This arm carries water from a fire monitor's rotation joint to its elevation joint. Datum: floor under the rotation axis; x back, z up.

- Rotation joint: axis x = y = 0, face at z = 258, looking down.
- Elevation joint: axis along y at x = -150, z = 130; face at y = 126, looking to -y.
- Each has a 115 mm housing bore, whose wheel stops 3.5 short of the face, and a sealed 86 mm spigot (76 bore) reaching 11.5 past it.
- Four M6 screws, radius 69, at 60, 120, 235 and 290 degrees about the axis into the arm; zero is +x at the rotation joint, 28 degrees forward of upright at the elevation joint.
- Elevation joint's 8 mm stop pin: radius 49.5, 178 degrees.
- Box bracket: M8 at x = 0, y = -73, z = 298 and 362.
- Handle near y = 40: two M6, 40 apart.
- Covered G 1/4 gauge port. The cover is the motor's cap: a sealed 48 mm plug, held by two M3 screws 55 apart.

The nozzle swings within y = ±80. The elevation joint's drive (worm, gears and motor) reaches y = 143. 3,500 L/min, 14 bar; 2.2 kN jet through both axes. 200 yearly.

The nozzle needs the space between the joints, so the passage rises, crosses to y = 192, runs forward and down, and comes back to the elevation joint. Its near side stays at y = 148, clear of the nozzle and, by 5 mm, of the elevation drive.

That path lies in no plane. I cast it in A356 with a package of printed sand cores, which avoids costly core boxes at 200 a year, and mill only the joints and seats.

The bore stays 76 mm. The bends have a 48 mm radius, so tight that each gets a 4.5 mm vane to guide the water. A 6 mm wall sees 9 MPa at 14 bar. The jet acts up to 0.29 m from the pipe: 640 N m / 29,700 mm³ = 22 MPa.

Each 12 mm flange has a pilot 3 mm deep that centres the housing and stops 0.5 mm short of the wheel. The 86 mm seal bore opens in a 20 degree cone, so the O-ring isn't cut. Posts, handle seat and gauge well are cast on.

CAD program (build123d, mm):

```python
"""Curved body."""

import functools
from math import cos, radians, sin, tan
from typing import NamedTuple
from build123d import *

ROTATION_Z = 236  # middle of the rotation wheel
TILT_X, TILT_Z = -150, 130  # elevation axis
TILT_Y = 104  # middle of the elevation wheel
LOWEST = 35
HIGHEST = 85
DRIVE_LEAN = 28  # elevation worm and motor, from level
BORE, PIPE_D, BEND_R, VANE = 76, 88, 48, 4.5
PLAY = 0.1
COARSE = {3: 0.5, 4: 0.7, 5: 0.8, 6: 1, 8: 1.25, 10: 1.5, 12: 1.75}
Y = Vector(0, 1, 0)
Z = Vector(0, 0, 1)
UP = (Align.CENTER, Align.CENTER, Align.MIN)


def polar(r, angle, z=0.0):
    return Vector(r * cos(radians(angle)), r * sin(radians(angle)), z)


class Drilled(NamedTuple):
    """A hole from its mouth inward; a tapped one has a pitch, and depth is then its thread's."""

    at: Vector
    along: Vector
    d: float
    depth: float
    pitch: float = 0
    through: bool = False
    reamed: bool = False

    @property
    def drill_depth(self):
        return self.depth + (0 if self.through else 2 * self.pitch)


def tapped(at, along, d, depth, through=False):
    return Drilled(Vector(at), along, d, depth, COARSE[d], through)


TIP_D = 86
FLANGE_Z = 22
HOUSING_R = 63
CHAMBER_D = 115
EAR_R = 69
EAR_D = 16
EAR_ANGLES = (60, 120, 235, 290)
STOP_D = 8
STOP_R = 49.5
CAN_BORE = 48
CAP_BOLTS = 55
CAP_LEAD_L, CAP_LEAD_SLOPE = 2, 20  # the cone on which a cap's or a spigot's O-ring enters its bore (ISO 3601-2), its edges polished round
CAP_MOUTH, TIP_MOUTH = (bore + 2 * CAP_LEAD_L * tan(radians(CAP_LEAD_SLOPE)) for bore in (CAN_BORE, TIP_D))
CAP_SCREWS = [polar(CAP_BOLTS / 2, a) for a in (30, 210)]
PORT_D, PORT_PITCH = 13.16, 25.4 / 19  # G 1/4
ARCH_Z, RETURN, FLANGE_T, PILOT_T, NECK_D, NECK_Z_END, TIP_ROOM = 326, Vector(-16, 192, 305), 12, 3, 100, 39, 35
BODY_PATH = [Vector(0, 0, ROTATION_Z + FLANGE_Z), Vector(0, 0, ARCH_Z), RETURN, Vector(TILT_X, RETURN.Y, TILT_Z), Vector(TILT_X, TILT_Y + FLANGE_Z, TILT_Z)]
BODY_FLANGE = (HOUSING_R - 0.5, EAR_D - 1)
WELL_TOP, WELL_D, WELL_FLOOR = 390, 61, 374  # gauge well; its cover is the motor cap
GAUGE_PORT = Drilled(Vector(0, 0, WELL_FLOOR), -Z, PORT_D, 46, PORT_PITCH, True)
POSTS_Z, POST_D, BRACKET_Y = (298, 362), 22, -73
HANDLE_Y = 40
HANDLE_LEAN = 43
HANDLE_SEAT = 50
HANDLE_FOOT = (56, 22, 9)
HANDLE_BOLTS = 40
ROTATION = Pos(0, 0, ROTATION_Z)
TILT = Plane((TILT_X, TILT_Y, TILT_Z), x_dir=(-sin(radians(DRIVE_LEAN)), 0, cos(radians(DRIVE_LEAN))), z_dir=Y).location
SWIVELS = (ROTATION, TILT)
HANDLE = Pos(BODY_PATH[1] + (RETURN - BODY_PATH[1]) * HANDLE_Y / RETURN.Y) * Rot(0, -HANDLE_LEAN, 0) * Pos(0, 0, HANDLE_SEAT)
WELL = Pos(0, 0, WELL_TOP) * Rot(0, 0, 70)


def moved(place, hole):
    return hole._replace(at=(place * Pos(hole.at)).position, along=(place * Pos(hole.along)).position - place.position)


FLANGE_HOLES = [tapped(polar(EAR_R, a, FLANGE_Z), Z, 6, FLANGE_T, through=True) for a in EAR_ANGLES]
STOP_ANGLE = (LOWEST + HIGHEST) / 2 - (90 - DRIVE_LEAN) + 180
STOP_HOLE = Drilled(polar(STOP_R, STOP_ANGLE, FLANGE_Z - PILOT_T), Z, STOP_D, 12, reamed=True)
BODY_JIG = [
    GAUGE_PORT,
    *(moved(WELL, tapped(p, -Z, 3, 7)) for p in CAP_SCREWS),
    *(tapped((0, BRACKET_Y, z), Y, 8, 16) for z in POSTS_Z),
    *(moved(HANDLE, tapped((side * HANDLE_BOLTS / 2, 0, 0), -Z, 6, 11)) for side in (-1, 1)),
]


def outline(points, plane=Plane.XY):
    """A closed sketch through (u, v), or (u, v, corner radius)."""
    with BuildSketch(plane) as sketch:
        Polygon(*[p[:2] for p in points], align=None)
        for u, v, r in (p for p in points if len(p) > 2):
            fillet(sketch.vertices().sort_by_distance((u, v, 0))[0], r)
    return sketch.sketch


def turned(outside, inside=None, plane=Plane.XZ, mode=Mode.ADD):
    """Revolves (radius, height) outlines that both run the same way along the axis."""
    inside = inside or [(0, outside[0][1]), (0, outside[-1][1])]
    revolve(outline([*outside, *inside[::-1]], plane), Axis(plane.origin, plane.y_dir), mode=mode)


def rod(at, along, length, d, end_d=None, mode=Mode.ADD):
    with Locations(Plane(at, z_dir=along)):
        if end_d:
            Cone(d / 2, end_d / 2, length, align=UP, mode=mode)
        else:
            Cylinder(d / 2, length, align=UP, mode=mode)


def drill(*holes):
    for h in holes:
        rod(h.at - h.along, h.along, h.depth + 1, h.d, mode=Mode.SUBTRACT)
        if h.drill_depth > h.depth:
            rod(h.at, h.along, h.drill_depth, h.d - h.pitch, mode=Mode.SUBTRACT)


def along_x(place):
    """The plane in which an outline is turned about that frame's z."""
    return Plane(place * Plane.XZ.location)


def pipe(path, d, bend_r):
    with BuildPart() as part:
        with BuildLine() as line:
            FilletPolyline(*path, radius=bend_r)
        with BuildSketch(Plane(path[0], z_dir=path[1] - path[0])):
            Circle(d / 2)
        sweep(path=line.line)
    return part.part


def waterway(path, bend_r):
    """The passage along a path, with a turning vane standing in each bend."""
    with BuildPart() as part:
        add(pipe(path, BORE, bend_r))
        for a, b, c in zip(path, path[1:], path[2:]):
            before, after = (b - a).normalized(), (c - b).normalized()
            angle = before.get_angle(after)
            start, inward = b - before * bend_r * tan(radians(angle / 2)), (after - before * before.dot(after)).normalized()
            middle = Plane(start + inward * bend_r, x_dir=-inward, z_dir=before.cross(after))
            with BuildSketch(along_x(middle.location * Rot(0, 0, 8))), Locations((bend_r, 0)):
                Rectangle(VANE, BORE + 4)
            revolve(axis=Axis(middle.origin, middle.z_dir), revolution_arc=angle - 16, mode=Mode.SUBTRACT)
    return part.part


def flange_outline(radius, ear_d, plane=Plane.XY):
    with BuildSketch(plane) as sketch:
        Circle(radius)
        for angle in EAR_ANGLES:
            SlotCenterPoint(polar(EAR_R - 10, angle), polar(EAR_R, angle), ear_d)
    return sketch.sketch


def flange():
    """The curved body's end on a swivel housing, in the swivel's frame."""
    with BuildPart() as part:
        extrude(flange_outline(*BODY_FLANGE, Plane.XY.offset(FLANGE_Z)), FLANGE_T)
        turned([((CHAMBER_D - PLAY) / 2 - 0.6, FLANGE_Z - PILOT_T), ((CHAMBER_D - PLAY) / 2, FLANGE_Z - PILOT_T + 0.6), ((CHAMBER_D - PLAY) / 2, FLANGE_Z + 1), (NECK_D / 2 + 3, FLANGE_Z + FLANGE_T), (NECK_D / 2 - 1, FLANGE_Z + FLANGE_T + 2), (PIPE_D / 2 - 1, NECK_Z_END + 4)])
    return part.part


@functools.cache
def body_skin():
    with BuildPart() as part:
        add(pipe(BODY_PATH, PIPE_D, BEND_R))
        for swivel in SWIVELS:
            add(flange().moved(swivel))
        turned([(WELL_D / 2 - 8, ARCH_Z - 12), (WELL_D / 2 - 4, WELL_FLOOR - 16), (WELL_D / 2, WELL_FLOOR - 6), (WELL_D / 2, WELL_TOP)])
        for z in POSTS_Z:
            rod((0, BRACKET_Y, z), Y, -BRACKET_Y - 18, POST_D, POST_D + 4)
        with BuildSketch(Plane(HANDLE)):
            RectangleRounded(HANDLE_FOOT[0] + 2, HANDLE_FOOT[1] + 2, 6)
        extrude(amount=-28, taper=-8)
    return part.part


@functools.cache
def body_water():
    return waterway(BODY_PATH, BEND_R)


with BuildPart() as part:
    add(body_skin())
    add(body_water(), mode=Mode.SUBTRACT)
    for swivel in SWIVELS:
        turned([(TIP_MOUTH / 2, FLANGE_Z - PILOT_T), (TIP_D / 2, FLANGE_Z - PILOT_T + CAP_LEAD_L), (TIP_D / 2, TIP_ROOM)], plane=along_x(swivel), mode=Mode.SUBTRACT)
        drill(*(moved(swivel, h) for h in FLANGE_HOLES))
    turned([(CAN_BORE / 2, WELL_FLOOR), (CAN_BORE / 2, WELL_TOP - CAP_LEAD_L), (CAP_MOUTH / 2, WELL_TOP)], mode=Mode.SUBTRACT)
    drill(moved(TILT, STOP_HOLE), *BODY_JIG)

result = part.part
```
